A pushrod's plastic eye snaps onto this stud at the end of a servo horn. Z is measured from the horn's top face (mm).
- The eye fits a 2.2 mm ball centred at Z 1.9, and swivels and tilts on it.
- The stud passes a 1.42 hole in the plastic horn, whose mouth is countersunk, and screws into an M1.4 × 0.3 nut that lies from Z -1.55 to -2.55.
- It must not stick out below Z -2.8 or rise above Z 4.
- Pushrod force, when square to the horn: up to 11.8 N sideways at the ball's centre.
- It is tightened from above, with nothing round the ball to spare for a spanner.
- Damp grass and dust; it must not rust and wear the eye.
- 200,000 a year.

Rust would roughen the ball and wear the eye, so I choose 304 stainless. At this volume it is headed from 1.5 mm wire and the thread is rolled, which wastes little and work-hardens the shank. Only the ball and neck are turned afterwards, because the eye needs a true sphere.

The thread's core is the thinnest section, about 1.03 mm. Ignoring any help from the horn, the bending where it enters the nut is 11.8 × 3.45 = 41 N mm, or 380 MPa. Work-hardened 304 carries that.

A 2.2 mm collar seats on the horn. Above it a cove of 0.5 mm radius narrows to a 1.4 mm neck and gives the eye room to tilt. A short cone under the collar leads from the wire's size to the shank and sits in the horn's countersink.

For tightening, the ball's flattened top has a 0.9 mm hexagon socket, 0.8 mm deep. It ends above the neck, so it doesn't weaken it. The shank is 2.75 mm long and fills the nut.

The part in CadQuery (millimetres):

```python
"""Ball stud."""

import math
import cadquery as cq

BALL_D, BALL_Z, BALL_END = 2.2, 1.9, 2.8
COLLAR_D, COLLAR_H, BALL_NECK_R = 2.2, 0.35, 0.5
KEY_AF, KEY_SOCKET_DEEP = 0.9, 0.8  # takes a 0.9 hexagon key
STUD_D, STUD_PITCH, STUD_L, STUD_CHAMFER = 1.4, 0.3, 2.75, 0.15  # M1.4, through the horn into its nut
STUD_BLANK_D = STUD_D - 0.65 * STUD_PITCH
STUD_WIRE = 1.5  # a cone leads from the wire's size down to the shank


def ball_neck():
    """Centre (r, z) of the cove between the stud's collar and its ball."""
    z = COLLAR_H + BALL_NECK_R
    return math.sqrt((BALL_D / 2 + BALL_NECK_R) ** 2 - (BALL_Z - z) ** 2), z


cove, centre = cq.Vector(*ball_neck()), cq.Vector(0, BALL_Z)
blend = centre + (cove - centre).normalized() * (BALL_D / 2)
rim = (COLLAR_D / 2, cove.y - math.sqrt(BALL_NECK_R**2 - (cove.x - COLLAR_D / 2) ** 2))
end = (math.sqrt((BALL_D / 2) ** 2 - (BALL_END - BALL_Z) ** 2), BALL_END)
stud = (
    cq.Workplane("XZ")
    .moveTo(*end)
    .lineTo(0, BALL_END)
    .lineTo(0, -STUD_L)
    .lineTo(STUD_D / 2 - STUD_CHAMFER, -STUD_L)
    .lineTo(STUD_D / 2, STUD_CHAMFER - STUD_L)
    .lineTo(STUD_D / 2, -STUD_PITCH)
    .lineTo(STUD_BLANK_D / 2, -STUD_PITCH)
    .lineTo(STUD_WIRE / 2, 0)
    .lineTo(COLLAR_D / 2, 0)
    .lineTo(*rim)
    .threePointArc((cove.x - BALL_NECK_R, cove.y), (blend.x, blend.y))
    .threePointArc((BALL_D / 2, BALL_Z), end)
    .close()
    .revolve(360, (0, 0), (0, 1))
)
socket = (
    cq.Workplane("XY", origin=(0, 0, BALL_END))
    .polygon(6, KEY_AF / math.cos(math.pi / 6))
    .extrude(-KEY_SOCKET_DEEP)
)

result = stud.cut(socket)
```
